A watch's mainspring lies in a brass drum that turns round a steel arbor. The drum's open end has to be closed and carried on the arbor. Depths are measured inward from the drum's mouth.

- Drum: 17.2 mm outside, 16.3 bore, opened out to 16.6 for the first 0.4 mm.
- Arbor: journal 2.56 mm in diameter; its thicker core begins 0.42 mm deep.
- Mainspring: 1.9 mm high, its nearest edge 0.5 mm deep.
- The plate lies 0.15 mm outside the mouth and must not be touched.
- Full winding puts 60 N mm on the spring. Its outer hook then pulls the drum sideways with 7.4 N at mid-height, and this end carries about half.
- The drum turns once in 7.75 hours, lightly oiled.
- Quantity: 300 a year.

A plain disc does both jobs. It is turned from free-cutting brass, faced, and bored in the same chucking, so that the drum runs true on the arbor.

It is 0.4 mm thick. That fills the step flush with the mouth, keeps the full 0.15 mm to the plate, and leaves 0.02 mm of shake before the arbor's core. The spring stays 0.1 mm away from it. The 2.6 mm bore has 0.04 mm of play, and about 4 N on 2.56 × 0.4 mm is only 4 MPa.

The edge is 16.64 mm, 0.04 tight in the step, so it presses in without screws. The thin drum wall stretches by at most 0.04 / 16.6, or about 240 MPa in brass. That is high enough that I would not make it tighter.

The part in FreeCAD (millimetres):

```python
"""Barrel lid. Its outer face, flush with the drum's mouth, lies at z = -2.2; +z points into the drum."""

import FreeCAD as App
import Part
from FreeCAD import Vector

WIDE_TIGHT = 0.04
BARREL_BOTTOM = -2.2
BARREL_END = 0.4
LID_R = 8.3
BARREL_HOLE = 2.6


base = Vector(0, 0, BARREL_BOTTOM)
lid = Part.makeCylinder(LID_R + WIDE_TIGHT / 2, BARREL_END, base)
hole = Part.makeCylinder(BARREL_HOLE / 2, BARREL_END, base)

result = lid.cut(hole)
Part.show(result)
```
